- Job: lead a robot's harness from the waist's hollow shaft sideways under a hot motor, then up to a clamp that this part also carries.
- Datum: the waist axis on top of the shaft's flange; x forward, y left, z up.
- The shaft's mouth has a 25 mm bore. Round it stand twelve M4 cap heads, 7 mm across and 4 mm high, on a 57 mm circle.
- The motor's underside can come down to z = 24.4, as far left as y = 45.
- Harness: sixteen lines, laid flat about 21 × 15 mm. It lies still here, but must not chafe.
- Clamp: centred at x = 11, z = 50.5 on a seat at y = 53 that faces left. Two M3 screws, 48 mm apart along x.
- The casting's left cheek has an outer face at y = 52, with M3 threads at x = 18 and 34, z = 96.5.
- It goes in from the left before the motor is fitted, through an opening in that cheek from x = -42 to 52, up to z = 88.
- 400 a year.

Duct, bell mouth and clamp seat in one piece would need a mould with several slides. At 400 a year I sinter it in PA12, which also keeps the cables off the hot motor. The duct is open at both ends, so the powder runs out.

Height decides the section. The duct's underside clears the screw heads by 0.5 mm, and its top stays 0.4 mm under the motor's lowest position. With 1.5 mm walls, 16.5 mm remains inside for a 15 mm harness.

A 49 mm ring below fits inside the circle of screw heads, which centre it. The mouth above the shaft flares with a 10 mm radius, and the duct's upper lip has 8 mm, so the cables turn on round edges.

On the left an upright, 6.5 mm thick, takes two M3 heat-set inserts for the clamp. It ends in a 3 mm tab with two 3.8 mm holes, screwed to the cheek.

CAD program (CadQuery, mm):

```python
"""J1 harness guide. z counts from the floor under the robot; the brief's datum lies at z = 205.5."""

import math
import cadquery as cq

# strain wave reducer, sealed hollow unit 25
R1_FLANGE, R1_OUT_Z = 9, 12
G2_B = 10  # a bearing in the left cheek, which is as thick as the bearing is wide (b)
J1_SHAFT_T, J1_SHAFT_BORE = 2.5, 25  # hollow shafts that line the reducers' bores
CLAMP_HOLES = 48
COVER_HOLE = 3.8  # for M3, with room for the nylon's scatter and its growth when warm
DRUM_TOP = 166
DECK_T = 10
DECK_TOP = DRUM_TOP + DECK_T
J1_FACE = DECK_TOP + R1_FLANGE + R1_OUT_Z
TURRET_GAP = 42
J1_WEB = 6  # under the output screws

# the guide
left, right = -17, 29
rear, floor, roof, wall = -16, 211.5, 228, 1.5
ring, bell = 49, 10
back, face, corner, top = 46.5, 53, 8, 288
tab = 3
screws = [(18, 302), (34, 302)]
J2_CLAMP, INSERT = (11, 256), (4, 5)  # on the guide; a heat-set insert M3
J2_CLAMP_SCREWS = [(J2_CLAMP[0] + CLAMP_HOLES / 2, J2_CLAMP[1]), (J2_CLAMP[0] - CLAMP_HOLES / 2, J2_CLAMP[1])]

low, high = floor - wall, roof + wall
flange, cheek = J1_FACE + J1_WEB + J1_SHAFT_T, TURRET_GAP + G2_B
bore, half = J1_SHAFT_BORE / 2 - 0.25, CLAMP_HOLES / 2 + 5
knee, tab_top = roof + corner + 4, screws[0][1] + 5

duct = (  # open toward the left
    cq.Workplane("YZ", origin=(left + wall, 0, 0))
    .moveTo(rear + wall, floor)
    .lineTo(face + 1, floor)
    .lineTo(face + 1, knee)
    .lineTo(face, knee)
    .lineTo(face, roof + corner)
    .tangentArcPoint((face - corner, roof), relative=False)
    .lineTo(rear + wall, roof)
    .close()
    .extrude(right - left - 2 * wall)
)

upright = (
    cq.Workplane("XZ", origin=(0, face, 0))
    .polyline([
        (left, high),
        (right, high),
        (J2_CLAMP[0] + half, J2_CLAMP[1] - 10),
        (J2_CLAMP[0] + half, J2_CLAMP[1] + 7),
        (screws[1][0] + 5, top),
        (screws[0][0] - 5, top),
        (J2_CLAMP[0] - half, J2_CLAMP[1] + 7),
        (J2_CLAMP[0] - half, J2_CLAMP[1] - 10),
    ])
    .close()
    .extrude(face - back)
)

screw_tab = (
    cq.Workplane("XZ", origin=((screws[0][0] + screws[1][0]) / 2, cheek + tab, (tab_top + top - 10) / 2))
    .rect(screws[1][0] - screws[0][0] + 10, tab_top - top + 10)
    .extrude(tab)
    .edges("|Y")
    .fillet(4.9)
)

# the bell mouth, kept inside the duct's walls
mouth = (
    cq.Workplane("XZ")
    .moveTo(0, floor)
    .lineTo(bore + bell, floor)
    .threePointArc(
        (bore + bell - bell * math.sqrt(0.5), floor - bell + bell * math.sqrt(0.5)),
        (bore, floor - bell),
    )
    .lineTo(0, floor - bell)
    .close()
    .revolve(360, (0, 0, 0), (0, 1, 0))
    .intersect(
        cq.Workplane("XY", origin=(left + wall, rear + wall, flange))
        .box(right - left - wall, face - rear - wall, floor - flange, centered=False)
    )
)

insert_holes = (
    cq.Workplane("XZ", origin=(0, face, 0))
    .pushPoints(J2_CLAMP_SCREWS)
    .circle(INSERT[0] / 2)
    .extrude(face - back)
)
tab_holes = (
    cq.Workplane("XZ", origin=(0, cheek + tab, 0))
    .pushPoints(screws)
    .circle(COVER_HOLE / 2)
    .extrude(tab)
)

guide = (
    cq.Workplane("XY", origin=(0, 0, flange))
    .circle(ring / 2)  # the output screws' heads centre it
    .extrude(floor - flange)
    .union(
        cq.Workplane("XY", origin=(left, rear, low))
        .box(right - left, face - rear, high - low, centered=False)
    )
    .union(upright)
    .union(screw_tab)
    .cut(duct)
    .cut(mouth)
    .cut(insert_holes)
    .cut(tab_holes)
)

result = guide
```
